A card-framed filter stands upright in a small steel box and is changed every few months by hand, from above. Something has to keep its foot in place, front and rear, without gripping it. Ideally one part serves both sides.

Datum is the filter's middle plane and the box's floor. The filter is 30 mm thick, 246.6 mm wide and 74 mm high, and weighs 380 g. In front, the box's wall stands 29.5 mm from the middle plane, and its bend takes up the last 1.5 mm at the floor. Behind, the nearest screw heads begin at 30 mm. The box is 247 mm wide inside, of 1.5 mm mild steel, and is coated after everything has been fixed into it.

Air flow pushes with a newton or so; a careless hand, with perhaps 20 N. The air carries xylene vapour. Two go into each machine, so 1,000 a year.

One small angle does the job on both sides: one leg lies on the floor, the other stands against the filter. It is laser cut and bent from 1.5 mm DC01, the same steel as the box. It can therefore be welded in and powder coated with it.

Both legs are 12 mm. The flat leg points away from the filter. With 0.3 mm of play at the filter's face it ends 27.3 mm from the middle plane, short of the wall's bend in front and of the screw heads behind. The upright leg holds the foot of the filter and leaves the rest of its face open to the air.

The angle is 200 mm long, so it guides the card frame over most of its width. A push of 20 N at the filter's top edge, 74 mm up, levers the filter over the upright leg and bends the leg with about 20 × 74 / 75 mm³ = 20 MPa, far below the 140 MPa at which DC01 may begin to yield. Turned round, the same piece fits the other side.

The model, in CadQuery:

```python
"""Filter stop, drawn upside down: z = 0 lies on the box's floor, and the upright leg runs to z = -12.
y = 0 is the face toward the filter, 15.3 from the filter's middle plane, and +y points away from the filter."""

import cadquery as cq

SKIN = 1.5
FILTER_STOP_L = 200
RUNNER = 12

length = FILTER_STOP_L
leg = RUNNER

bar = (
    cq.Workplane("YZ")
    .moveTo(RUNNER, 0)
    .lineTo(2 * SKIN, 0)
    .tangentArcPoint((0, -2 * SKIN), relative=False)
    .lineTo(0, -leg)
    .lineTo(SKIN, -leg)
    .lineTo(SKIN, -2 * SKIN)
    .tangentArcPoint((2 * SKIN, -SKIN), relative=False)
    .lineTo(RUNNER, -SKIN)
    .close()
    .extrude(length / 2, both=True)
)

result = bar
```
